Design the wheel that turns the hoist drum of a toy crane.
- It shares the drum's shaft, a cross with 2 mm webs, 6.1 mm over the tips, and must drive it. A child slides it on by hand.
- Its mate has 9 stub teeth: module 3.11, 20 degrees, addendum 0.75 module, shift +0.15, 17.5 mm wide. The axes are 42 mm apart, and the drum must turn at half the mate's speed.
- Along the shaft it sits between the winch wall and the drum's end, 17.7 mm apart.
- If the hook snags, the drum takes 0.14 N m. Top speed is 55 rpm, dry, with dust and small fingers about.
- In other models the wheel becomes a crank or cam, so it must also take the kit's shafts and its pegs 14 mm off centre. A peg is 6.16 mm thick, and grips by two ribs that measure 6.52 mm across.
- 20,000 a year.

Half speed from nine teeth means 18, and 42 mm between the axes then gives a pitch radius of 28 mm. The addendum is the mate's 0.75 module, with a shift of -0.15 to keep the distance. Such stub teeth are short and thick. A snag loads them with only 0.14 / 0.028 = 5 N, so ABS is ample, moulded in a straight pull.

The wheel is 17.5 mm wide, which leaves 0.2 mm of end play. A solid one would sink, so it has a 1.5 mm rim and a 1.8 mm web. The teeth thin by 3 degrees toward both faces, and their tips slope away over the last 5 mm. This releases the mould, and leads the wheels into mesh when one is slid along its shaft. Backlash is a generous 1.4 mm, 0.7 mm from each wheel, for loose shafts and dust.

Besides the central hub there are four bosses, 14 mm out: two with cross bores for shafts and two with 6.46 mm holes for pegs.

The model, in build123d:

```python
"""Large gear."""

import math
from functools import cache
from build123d import *

P = 14  # pitch of the large holes, and a block's thickness
DRAFT = 0.55
LEAN = math.tan(math.radians(DRAFT))
HOLE_D = 6.46
SHAFT_D, SHAFT_WEB = 6.1, 2
SHAFT_GRIP, FLANK_PLAY, TIP_PLAY = 0.06, 0.08, 0.1
LARGE_TEETH, SMALL_TEETH, GEAR_W = 18, 9, 17.5
MODULE = 6 * P / (LARGE_TEETH + SMALL_TEETH)  # the pair meshes three holes apart
STUB, STUB_SHIFT, STUB_BACKLASH = 0.75, 0.15, 0.7  # addendum and shift in modules
HUB_D, GEAR_RIM, GEAR_WEB, TOOTH_TAPER = 9.6, 1.5, 1.8, 3


def polar(r, degrees):
    return r * math.cos(math.radians(degrees)), r * math.sin(math.radians(degrees))


def drafted(section, z0, z1, angle=DRAFT):
    """A prism with that section at z0, which narrows toward z1."""
    plane = Plane((0, 0, z0), x_dir=(1, 0, 0), z_dir=(0, 0, z1 - z0))
    with BuildPart() as prism:
        extrude([face.moved(Pos(0, 0, z0)) for face in section.faces()], amount=abs(z1 - z0), dir=plane.z_dir)
        draft(prism.faces().filter_by(Plane.XY, reverse=True), plane, angle)
    return prism.part


def pin(d, z0, z1, angle=DRAFT):
    """A drafted boss or core pin, d across at z0."""
    return turned((0, z0), (d / 2, z0), (d / 2 - abs(z1 - z0) * math.tan(math.radians(angle)), z1), (0, z1))


def turned(*profile):
    """A solid of revolution about Z through (radius, z) points; a third number rounds that corner."""
    with BuildPart() as solid:
        with BuildSketch(Plane.XZ) as section:
            Polygon(*(corner[:2] for corner in profile), align=None)
            for r, z, radius in (corner for corner in profile if len(corner) == 3):
                fillet(section.vertices().sort_by_distance((r, z, 0))[0], radius)
        revolve(axis=Axis.Z)
    return solid.part


def level(shape, z):
    """The edges that lie at that height."""
    return shape.edges().filter_by(lambda edge: all(abs((edge @ t).Z - z) < 0.001 for t in (0, 0.5, 1)))


@cache
def socket_hole(d, depth):
    """A through hole that narrows from both mouths to the parting."""
    return turned((0, -depth / 2), (d / 2, -depth / 2), (d / 2 - depth / 2 * LEAN, 0), (d / 2, depth / 2), (0, depth / 2))


@cache
def cross_bore(length):
    """The bore that grips a cross shaft by its tips on X, and drives it by its flanks: narrowest in the middle, with draft toward both mouths."""
    width = SHAFT_WEB + FLANK_PLAY
    with BuildSketch() as section:
        Circle((SHAFT_D - SHAFT_GRIP) / 2)
        Rectangle(SHAFT_D, width, mode=Mode.INTERSECT)
        Rectangle(width, SHAFT_D + TIP_PLAY)
    with BuildPart() as bore:
        add(drafted(section.sketch, 0, length / 2, -DRAFT))
        mirror(about=Plane.XY)
    return bore.part


def tooth_points(module, teeth, shift, backlash, addendum):
    """(radius, half angle) of an involute flank: root, start of the involute, middle, tip."""
    pitch, pressure = module * teeth / 2, math.radians(20)
    base, root, tip = pitch * math.cos(pressure), pitch + module * (shift - addendum - 0.25), pitch + module * (shift + addendum)
    involute = lambda a: math.tan(a) - a
    half = lambda r: math.degrees((module * (math.pi / 2 + 2 * shift * math.tan(pressure)) - backlash) / (2 * pitch) + involute(pressure) - involute(math.acos(min(base / r, 1))))
    start = max(base, root)
    return [(r, half(r)) for r in (root, start, (start + tip) / 2, tip)]


def tooth(module, teeth, shift, backlash, sunk, addendum=1):
    """One tooth's section, on +X, reaching sunk below the root circle."""
    root, start, middle, tip = tooth_points(module, teeth, shift, backlash, addendum)
    with BuildSketch() as section:
        with BuildLine():
            for s in (1, -1):
                at = lambda r, a: polar(r, s * a)
                Line(at(root[0] - sunk, root[1]), at(*start))
                ThreePointArc(at(*start), at(*middle), at(*tip))
            for r, a in (tip, (root[0] - sunk, root[1])):
                Line(polar(r, a), polar(r, -a))
        make_face()
    return section.sketch


def barrel(d, length, lead_in=0.4):
    """A hub that is drafted both ways from its middle."""
    r, end = d / 2, d / 2 - length / 2 * LEAN
    return turned((0, -length / 2), (end - lead_in, -length / 2), (end, lead_in - length / 2), (r, 0), (end, length / 2 - lead_in), (end - lead_in, length / 2), (0, length / 2))


teeth = LARGE_TEETH
shift = -STUB_SHIFT
start = 0
bosses = (0, 90, 180, 270)

half = GEAR_W / 2
(root, _), _, _, (tip, _) = tooth_points(MODULE, teeth, shift, STUB_BACKLASH, STUB)
with BuildPart() as one:
    add(drafted(tooth(MODULE, teeth, shift, STUB_BACKLASH, 1, STUB), 0, half, TOOTH_TAPER))
    with BuildSketch(Plane.XZ):
        Polygon((root + 0.3, half), (tip, half - 5), (tip + 1, half - 5), (tip + 1, half + 1), (root + 0.3, half + 1), align=None)
    extrude(amount=P, both=True, mode=Mode.SUBTRACT)
    mirror(about=Plane.XY)
with BuildPart() as part:
    add(turned((0, -half), (root - 0.1, -half), (root + 0.1, 0), (root - 0.1, half), (0, half)))
    add([pin(2 * (root - GEAR_RIM), s * half, s * GEAR_WEB / 2, 1) for s in (1, -1)], mode=Mode.SUBTRACT)
    with PolarLocations(0, teeth, start):
        add(one.part)
    with Locations((0, 0), *(polar(P, a) for a in bosses)):
        add(barrel(HUB_D, GEAR_W, 0.2))
    fillet([edge for s in (1, -1) for edge in level(part, s * GEAR_WEB / 2)], GEAR_WEB / 2)
    with Locations((0, 0), *(polar(P, a) for a in bosses[::2])):
        add(cross_bore(GEAR_W), mode=Mode.SUBTRACT)
    for a in bosses[1::2]:
        with Locations(polar(P, a)):
            add(socket_hole(HOLE_D, GEAR_W), mode=Mode.SUBTRACT)

result = part.part
```
